A drone's power board, 150 x 76 x 3.2 mm and carrying up to 460 A at 68 V, must be embedded in soft compound against wash water and fertilizer, and this part holds board and compound. From the board's centre, M3 screws pass through at (±44, 32) and (±69, -32) mm into posts below; parts stand 1.2 mm out of its underside, the compound must cover its top by 4 mm, and angled plugs reach out over both short ends 6 mm above that top. There are 45 mm of room ahead of the centre and 54 mm behind it, the plastic must meet UL 94 V-0, and 2,000 are needed a year.

An open tray in flame-retardant PC-ABS does the job, moulded in one piece with 1° of draft and gated at the rim. Walls and floor are 2 mm.

The cavity measures 153 x 79 mm at the rim and leaves about 1.4 mm round the board for compound to run down. Four bosses hold the board 3.8 mm above the tray's underside. That leaves 1.8 mm over the floor, enough for the 1.2 mm parts. Each boss has a 3.2 mm hole, so the M3 screws clamp board and tray together. These holes are open below, and the screws go in only after potting. While pouring, a silicone stopper must therefore fill each hole through board and boss, and stand 6.5 mm wide from the board's top to above the compound. It keeps the compound in and leaves a well for the screw's 5.7 mm head.

The board's top lies at 7 mm and the compound reaches 11 mm. A rim at 12 mm keeps 1 mm in hand while pouring and still passes 1 mm under the overhanging plugs.

The model, in CadQuery:

```python
"""Potting tray. The power board is potted in it, against wash water and fertilizer"""

import cadquery as cq

BOARD = (150, 76, 3.2)
BOARD_HOLES = ((-44, 32), (44, 32), (-69, -32), (69, -32))
POT_T = 2
POT_BOSS = 3.8
POT_H = 12


def rounded(size, grow=0):
    """A centred rectangle (width, length, corner radius), grown all round."""
    return (
        cq.Sketch()
        .rect(size[0] + 2 * grow, size[1] + 2 * grow)
        .vertices()
        .fillet(size[2] + grow)
    )


POT = (BOARD[0] + 3, BOARD[1] + 3, 1.5)

rim = cq.Workplane("XY", origin=(0, 0, POT_H))
boss_tops = cq.Workplane("XY", origin=(0, 0, POT_BOSS)).pushPoints(BOARD_HOLES)

tray = rim.placeSketch(rounded(POT, POT_T)).extrude(-POT_H, taper=1)
pocket = rim.placeSketch(rounded(POT)).extrude(POT_T - POT_H, taper=1)
bosses = boss_tops.circle(3.5).extrude(1 - POT_BOSS, taper=-1)
holes = boss_tops.circle(3.2 / 2).extrude(-POT_BOSS)

result = tray.cut(pocket).union(bosses).cut(holes)
```
